At the end of a rover's arm, this part joins the gripper to the servo horn that rolls it, and carries the jaw servo and three pivot posts; two are needed a year. With x across, y up from the horn's face and z forward from the face on which posts and servo ears rest, the horn is a 20 mm disc with four M3 threads on a 14 mm circle and a 5.6 mm screw head in its middle, its axis along y at z 12.5; the posts take M3 screws from behind at (−18, −28), (−8, −54) and (8, −54). The jaw servo's shaft points forward at (18, −28), its 40.4 × 20 mm case is centred at x 28.1 and passes to the rear, its ear holes lie 49.5 × 10 mm apart, and gripper and load bend the horn's joint with 0.2 N m.

The horn's face and the mounting face are square to each other, so one sheet with one bend serves both. I use 3.04 mm 5052, laser-cut; at the 28 mm wide bend 0.2 N m gives 5 MPa.

The flange is 24 mm high, which takes it just past the horn's far edge. Its holes begin 1.9 mm from the end of the 4 mm bend radius and would be pulled out of shape if cut flat, so I drill them after bending. A 6 mm hole clears the horn's own screw.

The plate's outline follows its load points: from x −26 to 59 and down to y −62, with slanted edges between, which saves weight at the arm's far end. The servo's window is 40.9 × 20.5 mm, 0.25 mm free all round. The finish is black anodising.

CAD program (OpenSCAD, mm):

```openscad
// Gripper frame. Its flange is screwed to the roll horn; its plate carries the jaw servo and three pivot posts.

$fn = 96;
eps = 0.01;

PLATE = 3.04;
PLATE_BEND = 4;  // inside radius
CLEAR3 = 3.4;
SERVO_L = 40.4;
SERVO_W = 20;
SERVO_AXIS = 10.1;
SERVO_MID = SERVO_AXIS - SERVO_L / 2;
SERVO_HOLES = [for (x = [-24.75, 24.75], y = [-5, 5]) [SERVO_MID + x, y]];
SERVO_PLAY = 0.5;
HORN_PCD = 14;
HORN_PILOT = 6;
ROLL_AXIS_Z = 12.5;
FLANGE_W = 28;
FLANGE_L = 24;
MODULE = 2;
TEETH = 18;
GEAR_X = MODULE * TEETH / 2;
GEAR_Y = -28;
GUIDE_X = 8;
GUIDE_Y = -54;
PIVOTS = [[-GEAR_X, GEAR_Y], [-GUIDE_X, GUIDE_Y], [GUIDE_X, GUIDE_Y]];

CORNER = 5;
neck = -9;
half = FLANGE_W / 2;
lap = 1;  // overlap of the flange's foot with the plate

function arc(centre, radius, from, to, steps = 24) =
    [for (i = [0:steps]) let (a = from + (to - from) * i / steps)
        centre + radius * [cos(a), sin(a)]];

// The section of the sheet that is bent up into the flange.
module bent_section() {
    centre = [-PLATE - PLATE_BEND, PLATE_BEND];
    polygon(concat(
        [[neck - lap, -PLATE]],
        arc(centre, PLATE_BEND + PLATE, 270, 360),
        [[0, FLANGE_L + eps], [-PLATE, FLANGE_L + eps]],
        arc(centre, PLATE_BEND, 360, 270),
        [[neck - lap, 0]]
    ));
}

// Window and ear holes of a standard servo, round its output's axis.
module servo_cutout(play = SERVO_PLAY, hole = CLEAR3) {
    translate([SERVO_MID, 0])
        offset(r = 0.8)
            square([SERVO_L + play - 1.6, SERVO_W + play - 1.6], center = true);
    for (p = SERVO_HOLES)
        translate(p) circle(d = hole);
}

// Rounded everywhere but at the neck, where the flange starts.
module outline() {
    hull() {
        offset(r = CORNER) offset(delta = -CORNER)
            polygon([[-half, neck], [-26, -22], [-26, -36], [-half, -62],
                     [half, -62], [59, -43], [59, -13], [half, neck]]);
        translate([-half, neck - lap]) square([FLANGE_W, lap]);
    }
}

module plate() {
    translate([0, 0, -PLATE])
        linear_extrude(PLATE)
            difference() {
                outline();
                for (p = PIVOTS)
                    translate(p) circle(d = CLEAR3);
                translate([GEAR_X, GEAR_Y]) rotate(180) servo_cutout();
            }
}

// The flange seen from the front, with the holes for the roll horn.
module flange_face() {
    difference() {
        hull() {
            for (x = [-1, 1])
                translate([x * (half - CORNER), FLANGE_L - CORNER]) circle(r = CORNER);
            translate([-half, -PLATE - 1]) square([FLANGE_W, PLATE + 1]);
        }
        translate([0, ROLL_AXIS_Z]) {
            circle(d = HORN_PILOT);
            for (a = [45, 135, 225, 315])
                rotate(a) translate([HORN_PCD / 2, 0]) circle(d = CLEAR3);
        }
    }
}

module flange() {
    intersection() {
        rotate([90, 0, 90])
            linear_extrude(FLANGE_W + 2 * eps, center = true)
                bent_section();
        translate([0, eps, 0])
            rotate([90, 0, 0])
                linear_extrude(lap - neck + 2 * eps)
                    flange_face();
    }
}

union() {
    plate();
    flange();
}
```
